Each front leg of a small drone is a hollow moulding, open on its inner side and at its foot. A strip antenna is taped to the outer wall inside. We need something to close both openings.

Measured up from the foot's end:

- The opening is 6.4 wide at 0 and 5.6 wide at 41.5. Above that, leads pass and it must stay open.
- The channel is 2.7 deep at the foot and 2.9 at the top, from the leg's inner face. That face leans by 0.6 over the height.
- The antenna lies between 7 and 33, is 0.6 thick, and must not be touched.

It sees grass, grit and landings, but the leg's own walls carry the craft. It must let 2.4 GHz through. 120,000 a year, the same for left and right.

Metal would screen the antenna, so this is a plastic piece: PC-ABS, injection moulded, and bonded into the leg.

It is an L. The long limb is a strip 1.05 thick that lies flush with the leg's leaning inner face. At the antenna's lower end the channel is about 2.7 deep. Less 1.05 for the strip and 0.6 for the antenna, about 1 of air remains. The short limb is a plug about 1.2 thick that fills the channel's end and keeps grit out.

The edges follow the channel's taper with 0.06 a side for adhesive. The strip ends at 41.5 and leaves the leads' way open. The shape is symmetric about its middle plane, so one mould serves both legs.

The part in FreeCAD (millimetres):

```python
"""Leg cover. Closes the leg's inner side and its end.

z is measured up from the foot's end. x runs outward from the axis of the arm's hinge; the leg's inner face lies at x = 85.7 at the foot.
"""

import math
import FreeCAD as App
import Part
from FreeCAD import Vector

GLUE_GAP = 0.06
FRONT_HINGE = (27, -39.5, 41.9)
FRONT_MOTOR = (98, -72, 46.2)
COVER_T = 1.05
LEG_IN = 7
LEG_OUT = 12
LEG_ROOM_W = 3.0
LEG_COVER_TOP = 41.5


def tan(angle):
    return math.tan(math.radians(angle))


def rect(u0, u1, v0, v1, level):
    return Part.makePolygon([
        Vector(u0, v0, level),
        Vector(u1, v0, level),
        Vector(u1, v1, level),
        Vector(u0, v1, level),
        Vector(u0, v0, level),
    ])


def leg_room(length, start, end, inset=0.0):
    wires = []
    for level in (start, end):
        gap = inset + level * tan(0.55)
        half = LEG_ROOM_W + 0.2 - gap
        wires.append(rect(length + 3 + gap, length + LEG_OUT - 1.7 - gap, -half, half, level))
    return Part.makeLoft(wires, True, True)


length = math.hypot(FRONT_MOTOR[0] - FRONT_HINGE[0], FRONT_MOTOR[1] - FRONT_HINGE[1])
top = LEG_COVER_TOP
face = length + LEG_IN

outline = [
    (face + 0.6, 0),
    (face + 9, 0),
    (face + 9, COVER_T + 0.1),
    (face + 0.6 + COVER_T, COVER_T + 0.2),
    (face + COVER_T, top),
    (face, top),
]
profile = Part.makePolygon([Vector(x, -9, z) for x, z in outline + outline[:1]])
section = Part.Face(profile).extrude(Vector(0, 18, 0))
cover = leg_room(length, 0, top, GLUE_GAP).common(section)

result = cover
Part.show(result)
```
